- Front and top of a control cabinet at the end of an outdoor vehicle; ten a year.
- Datum: middle of the width, top front edge. The cabinet is 2,984 wide between its sides, 722 high in front and 279 deep on top.
- In front it carries two headlamps with bodies of 202 x 92, at (−800, −160) and (1,290, −160), a charging socket with a body of 222 x 84 at (240, −535), and a Ø82 socket at (1,285, −585).
- Five 22 mm controls sit at (700, −340), (10, −350) and (−320, −320 / −385 / −450). Flashers, small sockets, a scanner, a bumper edge and antennas are added.
- Three lids on top, 236 x 860, are centred 149 back at −940, 0 and 940. Each needs a 36 mm sealing border.
- The panel must come off for major work.

Rain falls on the front top edge, so that edge should have no joint. One sheet of 6 mm S235, laser-cut and bent once to an inside radius of 14, makes both faces.

Six millimetres also serves the fittings. Lamps, sockets, scanner and bumper edge are screwed into M6 threads in the sheet itself, which engage over a full diameter and need no nuts behind. The lids' M8 threads are cut in it too.

The panel is 2,982 wide and has 1 mm of play at each side. Six M8 screws down the front edges hold it, and it then comes away with all its fittings. That is about 128 kg: 117 of sheet and 11 of fittings. Before the screws come out, the lids are taken off, and a crane holds the panel by two slings, round the bridges between the lid openings and in front of the antennas. The slings wear cut-resistant sleeves there, as the sheet's laser-cut edges could sever bare ones.

Openings leave 1 mm round each lamp and socket body, and the controls get Ø22.3 holes. Flashers, small sockets, scanner and bumper edge have no body behind the panel, and need only a Ø20 hole for their lead. On top, three openings of 164 x 788 leave the 36 mm borders on which the lids seal.

The part in CadQuery (millimetres):

```python
"""Nose panel. Front and top of the control cabinet, in one bend. x runs forward from 2670 behind the front face; y runs across from the middle, and z up from the top face."""

import cadquery as cq


def both(*values):
    """Each value, and its opposite."""
    return [sign * v for v in values for sign in (-1, 1)]


DECK_W = 3000
CLEAR = {3: 3.4, 4: 4.5, 5: 5.5, 6: 6.6, 8: 9, 10: 11, 12: 13.5, 16: 17.5, 20: 22}  # ISO 273 clearance holes
PANEL_HOLE = 22.3  # IEC 60947-5-1, for 22 mm controls
EDGE_SCREWS = [(y, 0) for y in both(420, 1260)]
SCANNER_SCREWS = [(x, 0) for x in both(58)]
EDGE_LEAD, LEAD_HOLE = -1340, 20  # way for the lead of a fitting
PACK_L = 2670
LIDS_L = 2390
NOSE_H = 722
SKIN_T = 8
NOSE_T = 6
NOSE_R = 14
PACK_IN = DECK_W / 2 - SKIN_T
GASKET_W = 36
CABINET_LID, CABINET_LIDS = (236, 860), [(2521, y) for y in (-940, 0, 940)]  # in the top of the nose, over controls, main switch and fuses
CABINET_LID_SCREWS = [(x, y) for x in both((CABINET_LID[0] - GASKET_W) / 2) for y in (-300, 0, 300)] + [(0, y) for y in both((CABINET_LID[1] - GASKET_W) / 2)]
SATELLITE_ANTENNAS = [(CABINET_LIDS[0][0], y) for y in both(470)]  # low domes beside those lids; the pair gives place and heading
ANTENNA_STUD = (18, 18)  # M18 x 1.5, and its length
LOUVRE_RIM = 16
ISOLATOR_AT = (10, -350)  # the handle on the nose, and the main switch behind it
CLEAT_W = 44
NOSE_SCREWS = [(y, z) for y in both(PACK_IN - CLEAT_W / 2) for z in (-80, -365, -650)]
NOSE_SCANNER, NOSE_EDGE_Z, NOSE_STOP = (-1375, -180), -690, (700, -340)
RADIO_ANTENNA = (-1428, -466)
BUTTONS = [(-320, z) for z in (-320, -385, -450)]
HEADLAMPS, HEADLAMP = [(y, -160) for y in (-800, 1290)], (240, 130)
FLASHERS, FLASHER = [(y, -268) for y, _ in HEADLAMPS], (190, 42)
SERVICE_SOCKETS, SERVICE_SOCKET = [(190, -385), (350, -385)], (64, 150)
CHARGE_SOCKET_AT, CHARGE_SOCKET = (240, -535), (260, 122)
PENDANT_SOCKET_AT, PENDANT_SOCKET, PENDANT_HOLE = (1285, -585), (150, 132), 84


def shifted(points, x=0, y=0):
    return [(a + x, b + y) for a, b in points]


def spread(points, centres):
    """The same pattern about each centre."""
    return [p for centre in centres for p in shifted(points, *centre)]


def face_screws(size):
    """The two fixing holes in the rim of a panel fitting, at the ends of its longer side."""
    return [(x, 0) for x in both(size[0] / 2 - 9)] if size[0] > size[1] else [(0, y) for y in both(size[1] / 2 - 9)]


def cut_out(size):
    return (size[0] - 2 * LOUVRE_RIM - 4, size[1] - 2 * LOUVRE_RIM - 4)


NOSE_FITTINGS = [(HEADLAMP, HEADLAMPS), (FLASHER, FLASHERS), (SERVICE_SOCKET, SERVICE_SOCKETS), (CHARGE_SOCKET, [CHARGE_SOCKET_AT])]
FITTING_TAPS = [p for size, places in NOSE_FITTINGS for p in spread(face_screws(size), places)] + shifted(face_screws(PENDANT_SOCKET), *PENDANT_SOCKET_AT)
NOSE_TAPS = FITTING_TAPS + shifted(EDGE_SCREWS, 0, NOSE_EDGE_Z) + shifted(SCANNER_SCREWS, *NOSE_SCANNER)
NOSE_CONTROLS = [NOSE_STOP, ISOLATOR_AT, *BUTTONS]
NOSE_TOP_TAPS = spread(CABINET_LID_SCREWS, CABINET_LIDS)

bend = NOSE_R + NOSE_T
panel = (
    cq.Workplane("XZ")
    .moveTo(PACK_L, -NOSE_H)
    .lineTo(PACK_L, -bend)
    .tangentArcPoint((PACK_L - bend, 0), relative=False)
    .lineTo(LIDS_L + 1, 0)
    .lineTo(LIDS_L + 1, -NOSE_T)
    .lineTo(PACK_L - bend, -NOSE_T)
    .tangentArcPoint((PACK_L - NOSE_T, -bend), relative=False)
    .lineTo(PACK_L - NOSE_T, -NOSE_H)
    .close()
    .extrude(PACK_IN - 1, both=True)
)

front = cq.Workplane("YZ", origin=(PACK_L - NOSE_T, 0, 0))
for size, places in NOSE_FITTINGS:
    if min(size) > 100:
        opening = front.pushPoints(places).rect(*cut_out(size)).extrude(NOSE_T).edges("|X").fillet(5)
    else:
        opening = front.pushPoints(places).circle(LEAD_HOLE / 2).extrude(NOSE_T)
    panel = panel.cut(opening)
for d, places in ((PANEL_HOLE, NOSE_CONTROLS), (LEAD_HOLE, [NOSE_SCANNER, (EDGE_LEAD, NOSE_EDGE_Z)]), (CLEAR[8], NOSE_SCREWS), (6, NOSE_TAPS),
                  (PENDANT_HOLE, [PENDANT_SOCKET_AT]), (ANTENNA_STUD[0] + 0.5, [RADIO_ANTENNA])):
    panel = panel.cut(front.pushPoints(places).circle(d / 2).extrude(NOSE_T))

top = cq.Workplane("XY")
panel = (
    panel
    .cut(top.pushPoints(CABINET_LIDS).rect(*[size - 2 * GASKET_W for size in CABINET_LID]).extrude(-NOSE_T).edges("|Z").fillet(10))
    .cut(top.pushPoints(NOSE_TOP_TAPS).circle(8 / 2).extrude(-NOSE_T))
    .cut(top.pushPoints(SATELLITE_ANTENNAS).circle(ANTENNA_STUD[0] / 2 + 0.25).extrude(-NOSE_T))
)

result = panel
```
